A tube cage behind a field robot's rear wheels protects its spreaders. On each side an upright post and a level sill, both 25 × 25 × 2 mm steel tube, must be joined at the lower front corner without being struck by the wheel.

- Datum: the point where the axes of post and sill would cross.
- The wheel's centre is 129.5 mm in front of this point, 147.5 mm outboard and 55.5 mm below it.
- The tyre is 410 mm across and 100 mm wide, and turns to any angle about the upright axis through its centre.
- Keep 15 mm clear of it. Post and sill may be cut back as needed.
- The joint carries about 150 N from the spreaders in bumps.
- The cage's rear posts also hold up the rear of the hopper frame. Full hoppers put up to 500 N on each, 303 mm behind the upright post's axis, before any bump.
- Mud and fertilizer; 40 a year.

Turned to every angle, the tyre sweeps a ball whose radius is √(205² + 50²) = 211 mm. A square corner would reach to 184 mm from its centre and be hit. So the corner is cut off by a length of tube at 45°.

The run decides the gap. With 102 mm along each axis, the knee's nearest edge passes 233 mm from the wheel's centre, which leaves 22 mm. A run of 80 mm would leave 10.

The section follows the neighbours: 25 × 25 × 2 in S235, with a modulus of 1190 mm³. If all of the hoppers' load went round the knee, it would bend it with 500 × 303 = 152 N m, or 127 MPa. The spreaders' 150 N at the same lever add 38 MPa. Below the yield of 235 MPa this leaves room for bumps of 1.5 times the hoppers' weight. The hopper frame's side rails take a share of it, which must be worked out before the robot is driven harder than that with full hoppers. The axis is 144 mm long, and both ends are mitred at 22.5°, half of each 45° turn, so that equal faces meet all round and the weld has no gaps to fill. It is sawn only, with no holes, and fits either side of the cage.

The part in FreeCAD (millimetres):

```python
"""Cage knee. The origin is the middle of its axis, 51 mm above and 51 mm behind the datum; +X runs down to the sill, +Y up and to the rear."""

import math
import FreeCAD as App
import Part
from FreeCAD import Vector

TUBE_WALL = 2
TUBE = 25
KNEE_RUN = 102


def rounded_bar(w, h, radius, length):
    """A bar along X, centred on the origin, with its long edges rounded."""
    bar = Part.makeBox(length, w, h, Vector(-length / 2, -w / 2, -h / 2))
    long_edges = [e for e in bar.Edges if abs(e.Length - length) < 1e-6]
    return bar.makeFillet(radius, long_edges)


def tube(w, h, length, wall=TUBE_WALL, start=0, end=0):
    """A length of hollow section along X, w along Y; start and end are mitres through the axis."""
    stock = length + 2 * w
    section = rounded_bar(w, h, 2 * wall, stock).cut(
        rounded_bar(w - 2 * wall, h - 2 * wall, wall, stock))

    start_run = w * math.tan(math.radians(start))
    end_run = w * math.tan(math.radians(end))
    outline = Part.makePolygon([
        Vector(-length / 2 - start_run, -w, -h),
        Vector(length / 2 - end_run, -w, -h),
        Vector(length / 2 + end_run, w, -h),
        Vector(-length / 2 + start_run, w, -h),
        Vector(-length / 2 - start_run, -w, -h),
    ])
    mitred = Part.Face(outline).extrude(Vector(0, 0, 2 * h))
    return section.common(mitred)


knee = tube(TUBE, TUBE, KNEE_RUN * math.sqrt(2), start=22.5, end=-22.5)

result = knee
Part.show(result)
```
